- 2,000 a year, for a cart with four separately driven wheels; this piece hangs one gearmotor under the frame.
- Datum: the axle's centre, x forward, z up. The ground is at z = -104; keep 30 mm clear of it.
- Frame: a 20 mm wide rail with its underside at z = 105. A 5 mm brace stands square to this piece on its inboard side, centred on x = 73.5, from z = 105 down to 5.
- Gearmotor: M6 bolts at (44.8, 30.2), (18.6, 48.5), (0.9, -52.0) and (31.7, -43.7). The second and third run in 8 mm hollow dowels that project 3 mm and locate the unit.
- The motor's ribbed round body, up to 53.3 mm in radius about (-39.4, 6.9), crosses this piece's plane. It must come in from behind.
- Load at the tyre's foot, 70 mm outboard: 360 N up and 250 N sideways, either way; 28 N m about the axle.
- Wet, gritty surroundings.

A flat plate does the job, laser-cut from 5 mm S355 and welded along its 72 mm top edge. There the sideways force gives 250 x 209 = 52 N m and the wheel load 360 x 70 = 25 N m. On a section modulus of 72 x 25 / 6 = 300 mm³ that is about 260 MPa before the brace helps: too much for S235, acceptable for S355.

The rear edge is a scallop of 56 mm radius, open to the back, so the motor slides in with 2.7 mm to spare at its ribs. Below the axle the plate follows a 64 mm radius, just enough to surround the lower bolts, and stays 40 mm off the ground.

The two dowel holes are drilled to 8.1 mm in a jig, because they set the wheel's position; the other two are 6.6 mm clearance holes. Two spare 5 mm holes lie ahead of the axle. Being flat, one plate fits both sides of the cart.

The part in build123d (millimetres):

```python
"""Drive bracket. The origin is the axle's centre, in the middle of the plate's thickness; X is forward, Y is up (the brief's z) and Z runs across the cart."""

import math
from build123d import *

SHEET = 1.5
PLATE = 5  # thickness, and the spare holes' diameter
CLEAR_M6 = 6.6
BED_Z = 249
RAIL_H = 40
AXLE_Z = 104
DRIVE_TILT = 10
BRACKET_REAR, BRACKET_FRONT, BRACKET_STEP, BRACKET_LOBE, SCALLOP_R = 4, 76, -14, 64, 56
BRACKET_TOP, BRACKET_TOE = BED_Z - RAIL_H - AXLE_Z, 10
SPARE_HOLES = ((43, -5), (63, -5))
MOTOR_AT = (-40, 0)
POSTS = ((54, 44), (52, 79), (52, -79), (54, -44))  # the bolts' radius and angle about the axle, before the gearmotor is tilted
HOLLOW_SEAT = 8.1


def polar(radius, degrees, about=(0, 0)):
    return about[0] + radius * math.cos(math.radians(degrees)), about[1] + radius * math.sin(math.radians(degrees))


BRACKET_HOLES = [polar(r, a - DRIVE_TILT) for r, a in POSTS]


def holes(plane, places, d, depth=SHEET):
    """Holes that reach depth to each side of a plane."""
    with Locations(plane):
        with Locations(*places):
            Cylinder(d / 2, 2 * depth, mode=Mode.SUBTRACT)


motor = polar(MOTOR_AT[0], -DRIVE_TILT)
heel = BRACKET_HOLES[2]
with BuildPart() as bracket:
    with BuildSketch() as plate:
        with Locations((BRACKET_REAR, BRACKET_STEP)):
            Rectangle(BRACKET_FRONT - BRACKET_REAR, BRACKET_TOP - BRACKET_STEP, align=Align.MIN)
        with BuildSketch(mode=Mode.PRIVATE) as lobe:
            Circle(BRACKET_LOBE)
            with Locations((heel[0] - BRACKET_TOE, 0)):
                Rectangle(2 * BRACKET_LOBE, 2 * BRACKET_LOBE, align=(Align.MIN, Align.MAX), mode=Mode.INTERSECT)
        add(lobe.sketch)
        with Locations(motor):
            Circle(SCALLOP_R, mode=Mode.SUBTRACT)
        fillet(plate.vertices().sort_by(Axis.Y)[0], BRACKET_TOE)
        fillet(plate.vertices().sort_by_distance((BRACKET_LOBE, BRACKET_STEP, 0))[0], 3)
    extrude(amount=PLATE / 2, both=True)
    holes(Plane.XY, BRACKET_HOLES[::3], CLEAR_M6, PLATE)
    holes(Plane.XY, BRACKET_HOLES[1:3], HOLLOW_SEAT, PLATE)
    holes(Plane.XY, SPARE_HOLES, PLATE, PLATE)

result = bracket.part
```
